Design the ring that clamps a guard mesh over a thruster opening of an underwater robot. The 1.5 mm stainless mesh lies on the floor of a round recess, 204.8 mm in diameter and 6.5 mm deep, around a 175 mm water duct. Eight M4 threads stand in that floor on a 96 mm radius, evenly spaced. Water is drawn in past the ring, ropes and netting slide over it, and a hand may push on the mesh with 100 N. It may stand no more than 2 mm out of the recess. The robot works in seawater, and 240 rings are needed a year.

The ring has to press a thin mesh flat, guide water and offer nothing for a rope to catch. Acetal does not corrode against the stainless mesh and slides well. It is milled from 6 mm plate in one set-up.

The outside is 204 mm, leaving 0.4 mm all round in the recess, and the bore equals the duct's 175 mm. With the mesh below it the ring stands 7.5 - 6.5 = 1 mm proud, and a 1 mm chamfer on the outer edge turns that step into a ramp. A 3 mm radius on the bore's upper edge eases the water in.

The M4 heads are countersunk flush. They are 9 mm wide on a 14.5 mm land, which just leaves room for the radius inside and the chamfer outside. A 100 N push on the mesh goes into the recess floor, not into the screws.

The part in build123d (millimetres):

```python
"""Mesh rim."""

import math
from build123d import *

CLEAR = {3: 3.4, 4: 4.5, 5: 5.5, 6: 6.6, 8: 9}
SUNK_HEAD = 2.24  # ISO 10642 head, in diameters
DUCT_BORE = 175
RIM_D = 204
RIM_T = 6
RIM_SCREW_R = 96
RIM_SCREWS = 8
RIM_ROUND = 3
HIGH = (Align.CENTER, Align.CENTER, Align.MAX)


def polar(r, angle):
    return r * math.cos(math.radians(angle)), r * math.sin(math.radians(angle))


def ring_of(r, count, first=45):
    return [polar(r, first + 360 / count * k) for k in range(count)]


def at_z(points, z):
    return [Location((x, y, z)) for x, y, *_ in points]


def broken(points):
    """A closed outline with each chamfer turned into its two corners."""
    out = []
    for before, here, after in zip(points[-1:] + points, points, points[1:] + points[:1]):
        for other in (before, after) if len(here) > 2 else ():
            share = here[2] / math.dist(here[:2], other[:2])
            out.append((here[0] + (other[0] - here[0]) * share, here[1] + (other[1] - here[1]) * share))
        out += [here] * (len(here) == 2)
    return out


def half_section(outside, inside=None, grooves=()):
    """Half the section of a turned piece, in the XZ plane. A groove is (root radius, from, to)."""
    inside = inside or [(0, outside[0][1]), (0, outside[-1][1])]
    with BuildSketch(mode=Mode.PRIVATE) as sketch:
        Polygon(*broken(outside + inside[::-1]), align=None)
        for root, low, high, *inner in grooves:
            with Locations((root, low)):
                Rectangle(5, high - low, align=(Align.MAX if inner else Align.MIN, Align.MIN), mode=Mode.SUBTRACT)
    return Plane.XZ * sketch.face()


def bores(places, d, depth, above=0):
    """Flat-bottomed or through holes, down each place's z."""
    with Locations(*[p * Location((0, 0, above)) for p in places]):
        Cylinder(d / 2, depth + above, align=HIGH, mode=Mode.SUBTRACT)


def countersunk(places, size, through, sunk=0):
    bores(places, CLEAR[size], through)
    with Locations(*places):
        Cone(size / 2, SUNK_HEAD * size / 2 + sunk, (SUNK_HEAD - 1) * size / 2 + sunk, align=HIGH, mode=Mode.SUBTRACT)


def mouths(part, end):
    """The edges of all pockets in a part's lowest or highest face."""
    return [edge for wire in part.faces().filter_by(Plane.XY).sort_by(Axis.Z)[end].inner_wires() for edge in wire.edges()]


with BuildPart() as rim:
    revolve(half_section([(RIM_D / 2, 0), (RIM_D / 2, RIM_T, 1)], [(DUCT_BORE / 2, 0), (DUCT_BORE / 2, RIM_T)]), Axis.Z)
    fillet(mouths(rim, -1), RIM_ROUND)  # the duct's intake
    countersunk(at_z(ring_of(RIM_SCREW_R, RIM_SCREWS, 0), RIM_T), 4, RIM_T)

result = rim.part
```
